A robot finger is closed by an aluminium link that turns on hardened pins. This bearing sits in the link's eyes, three to a link and twelve to a hand, so 6,000 are needed a year.

- Eye: reamed to 3.00 mm, with a 0.3 mm lead-in. The narrowest eye is 2.4 mm wide, and nothing may stand out of it.
- Pin: 2.02 mm, hardened and ground, fixed at its ends.
- The link turns up to about 85° on the pin and back with each grip.
- Load on one bearing: 160 N while moving, 390 N at rest.
- Play in the joint shows up as play at the fingertip.
- Greased once, at assembly; dry indoor air.

Slow, short swings under high pressure suit a plain bearing. At 160 N the pressure is 160 / (2.02 x 2.4) = 33 MPa while moving, and 80 MPa at rest under 390 N. Phosphor bronze carries that on a hardened pin with grease, and it turns easily from bar.

The fits are what there is to decide. The outside is 3.02 mm, so it presses into the 3.00 mm eye with 0.02 mm of interference. Only part of that reaches the bore, because the aluminium eye, 5.2 mm across, stretches as the bush shrinks. The pressure between them is about 120 MPa, and the bore closes by 2 x 120 x 3.00² / (3.00² - 2.07²) / 110,000 x 2.07 = 0.009 mm. Turned to 2.07 mm as drawn, it closes to about 2.06 mm and leaves 0.04 mm on the pin. That runs freely; a bore turned to 2.06 mm would leave 0.03 mm, and so less play at the fingertip.

One end of the outside has a 0.15 mm chamfer to start it in the eye. The length is the full 2.4 mm, because every tenth lost raises the pressure. There is no flange, since nothing may stand out.

The part in FreeCAD (millimetres):

```python
"""Eye bush."""

import FreeCAD as App
import Part
from FreeCAD import Vector

RUN = 0.05  # what a running hole has over the pin's nominal size
PIN = 2
PRESS = 0.02
EYE_BUSH = (3, 2.4)


def turned_part(*profile):
    points = [Vector(x, 0, z) for x, z in profile]
    face = Part.Face(Part.makePolygon(points + points[:1]))
    return face.revolve(Vector(0, 0, 0), Vector(0, 0, 1), 360)


def bush_diameters(pin):
    """Bore and outside as turned; pressing the bush in closes its bore by a little under half the interference."""
    return pin + RUN + PRESS, pin + 1 + PRESS


def plain_bush(d, length):
    """For the small pins; it is centred on the origin."""
    inner, outer, half = bush_diameters(PIN)[0] / 2, (d + PRESS) / 2, length / 2
    return turned_part((inner, -half), (outer - 0.15, -half), (outer, 0.15 - half), (outer, half), (inner, half))


result = plain_bush(*EYE_BUSH)
Part.show(result)
```
